Design the sliding foot of a crawler's camera arm. The datum is the arm's 10 mm pin, which crosses the machine 38 mm above the deck. The slider runs on one 12 mm rod, 13 mm below the pin, on polymer bushes of 14 mm outside diameter, 10 long, each behind an 18 x 3 mm wiper. An 8 mm pin for two levelling links lies 22 mm forward and 25 below. The arm's bushes and the links' spacers bear at 35 mm either side of the middle. Two gas springs with 11 mm eyes, spanning 21.5 to 33.5 mm off the middle, hang on M6 pins 24 forward and 12 below. A 4 x 2 mm magnet faces the deck, 50 forward and 26 to the left. At worst the slider takes 37 N m, nose down, and 130 N upward, springs included. It works in wet grit; 100 a year.

The tipping moment sets the length. A body 87 mm long puts the bush centres 71 mm apart, so 37 N m becomes 520 N at each. With the upward pull the rear bush sees about 640 N, or 5.3 MPa on its 12 x 10 mm.

The body is 42 mm wide where the springs pass. Below them, a foot 70 mm wide carries the link pin out to its spacers, and its top lies 19 mm under the arm pin, just clear of the spring eyes. Round the arm pin a post of the same width reaches the arm's bushes. The underside clears the deck by 3 mm.

Arm pin and rod lie close, and the rear bush's seat leaves only 1 mm under the pin's bore. That is the price of the low foot.

It is milled from a 6061-T6 block on six sides and anodised. A pocket from above takes out weight over the rod.

The model, in CadQuery:

```python
"""Slider."""

from math import ceil
import cadquery as cq

PITCH = {1.6: 0.35, 2: 0.4, 2.5: 0.45, 3: 0.5, 4: 0.7, 5: 0.8, 6: 1, 8: 1.25}
FOOT_UP, LINK_OFF = 38, (-22, -25)  # the arm's foot above the deck; the links' pins beside the arm's
SPRING_FOOT = (-24, -12)
ROD_D = 12
ROD_UP = 25
SLIDER_FRONT, SLIDER_BACK, SLIDER_LOW, SLIDER_X, TOWER_X = -75, 12, -35, 21, 35
WIPER_D, WIPER_W, SLIDER_BUSH_L = 18, 3, 10
MAGNET_AT = (26, -50)


def threaded(part, plane, origin, d, reach):
    """Blind threads for a screw that goes in so far, with run-out and drilled room under it."""
    pitch = PITCH[d]
    thread, drilled = (ceil(10 * (reach + k * pitch) - 0.01) / 10 for k in (1.5, 3.1))
    return (
        part.copyWorkplane(cq.Workplane(plane, origin=origin))
        .pushPoints([(0, 0)])
        .cboreHole(round(d - pitch, 2), d, thread, drilled)
    )


ROD_BELOW = ROD_UP - FOOT_UP


def make_slider():
    ledge = -19
    body = (
        cq.Workplane("YZ", origin=(-SLIDER_X, 0, 0))
        .moveTo(SLIDER_FRONT, SLIDER_LOW)
        .lineTo(SLIDER_BACK, SLIDER_LOW)
        .lineTo(SLIDER_BACK, 0)
        .tangentArcPoint((0, SLIDER_BACK), relative=False)
        .lineTo(-22, SLIDER_BACK)
        .lineTo(-48, 32)
        .lineTo(SLIDER_FRONT + 8, 32)
        .lineTo(SLIDER_FRONT, 24)
        .close()
        .extrude(2 * SLIDER_X)
        .edges(cq.selectors.NearestToPointSelector((0, -22, SLIDER_BACK)))
        .fillet(11)
    )
    tower = (
        cq.Workplane("YZ", origin=(-TOWER_X, 0, 0))
        .moveTo(SLIDER_FRONT + 5, SLIDER_LOW)
        .lineTo(SLIDER_BACK, SLIDER_LOW)
        .lineTo(SLIDER_BACK, 0)
        .threePointArc((0, SLIDER_BACK), (-SLIDER_BACK, 0))
        .lineTo(-SLIDER_BACK, ledge)
        .lineTo(SLIDER_FRONT + 5, ledge)
        .close()
        .extrude(2 * TOWER_X)
        .edges(cq.selectors.NearestToPointSelector((0, -SLIDER_BACK, ledge)))
        .fillet(4.2)
    )
    p = body.union(tower)

    lead = 0.3
    for d, at in ((10, (0, 0)), (8, LINK_OFF)):
        p = (
            p.copyWorkplane(cq.Workplane("YZ", origin=(TOWER_X, 0, 0)))
            .pushPoints([at])
            .cskHole(d, d + 2 * lead, 90)
        )
    for plane, x in (("YZ", SLIDER_X), ("ZY", -SLIDER_X)):
        p = threaded(p, plane, (x, *SPRING_FOOT), 6, 8)

    # a wiper before each bush
    wiper_r, bush_r, rod_r = WIPER_D / 2, (ROD_D + 2) / 2, (ROD_D + 0.5) / 2
    seat = WIPER_W + SLIDER_BUSH_L
    rod_bore = (
        cq.Workplane("XY", origin=(0, 0, ROD_BELOW))
        .polyline([
            (0, SLIDER_FRONT),
            (wiper_r + lead, SLIDER_FRONT),
            (wiper_r, SLIDER_FRONT + lead),
            (wiper_r, SLIDER_FRONT + WIPER_W),
            (bush_r, SLIDER_FRONT + WIPER_W),
            (bush_r, SLIDER_FRONT + seat),
            (rod_r, SLIDER_FRONT + seat),
            (rod_r, SLIDER_BACK - seat),
            (bush_r, SLIDER_BACK - seat),
            (bush_r, SLIDER_BACK - WIPER_W),
            (wiper_r, SLIDER_BACK - WIPER_W),
            (wiper_r, SLIDER_BACK - lead),
            (wiper_r + lead, SLIDER_BACK),
            (0, SLIDER_BACK),
        ])
        .close()
        .revolve(360, (0, 0, 0), (0, 1, 0))
    )
    magnet = cq.Workplane("XY", origin=(*MAGNET_AT, SLIDER_LOW)).circle(4.05 / 2).extrude(2)
    front, back = SLIDER_FRONT + 9, -18
    pocket = (
        cq.Workplane("XY", origin=(0, (front + back) / 2, -2))
        .rect(2 * (SLIDER_X - 4), back - front)
        .extrude(34)
        .edges("|Z")
        .fillet(6.5)
    )
    return p.cut(rod_bore).cut(magnet).cut(pocket)


result = make_slider()
```
